- Job: rear bearing of an actuator's push rod. It rides on the carriage and slides 30 mm in a steel bore at up to 10 mm/s.
- Bore: 11 mm H7.
- Carriage: 10.6 mm across, with a groove 9 mm in diameter and 3.05 mm wide. Behind the groove, at the bottom, a slot 2.55 mm wide runs 1 mm to the carriage's rear end.
- At the top, a glass scale 4 mm wide passes through the ring's zone. A sensor window 5 mm wide in the bore lies over it, and the ring travels across that window.
- Load: 11 N radially, from any side. Drag has to stay low.
- No lubricant; 0 to 50 °C. The carriage is one piece, and the ring must not turn on it.

Dry sliding with low drag points to PTFE. Over 11 x 3 mm, the 11 N load makes only 0.33 MPa. Toward the 5.2 mm gap, just 11 - 5.2 = 5.8 mm of the width bears, and the load makes 0.63 MPa. That is still little for PTFE at 10 mm/s.

The ring is turned 10.98 mm outside and 9 mm inside, 3 mm wide. That leaves 0.02 mm of play in the bore and 0.05 mm along the groove. Bore and running face come from one chucking, so the 0.99 mm wall is even.

A 5.2 mm gap at the top does two jobs: the ring springs open over the one-piece carriage, and its ends stay clear of both scale and sensor window. Once inside the bore it can't open again, so it needs no fastener.

A tab 2.5 mm wide and 1 mm long at the bottom sits in the carriage's slot and keeps the gap at the top.

CAD program (FreeCAD, mm):

```python
"""Slide ring. Springs into the carriage's groove. Its gap clears scale and sensor window, and its tab keeps it from turning."""

import FreeCAD as App
import Part
from FreeCAD import Vector

FIT = 0.02  # play in the bore
RING_SEAT = 9
RING_L = 3
RING_GAP = 5.2
RING_TAB_W = 2.5
RING_TAB_L = 1
BORE_D = 11

outside, end = BORE_D - FIT, RING_TAB_L + RING_L
axis = Vector(1, 0, 0)
ring = Part.makeCylinder(outside / 2, end, Vector(0, 0, 0), axis)
ring = ring.cut(Part.makeCylinder(RING_SEAT / 2, end, Vector(0, 0, 0), axis))

tab = Part.makeBox(RING_TAB_L, RING_TAB_W, BORE_D, Vector(0, -RING_TAB_W / 2, -BORE_D))
around_tab = Part.makeBox(RING_TAB_L, 2 * BORE_D, 2 * BORE_D, Vector(0, -BORE_D, -BORE_D)).cut(tab)
ring = ring.cut(around_tab)

gap = Part.makeBox(2 * end, RING_GAP, BORE_D, Vector(0, -RING_GAP / 2, 0))
ring = ring.cut(gap)

result = ring.removeSplitter()
Part.show(result)
```
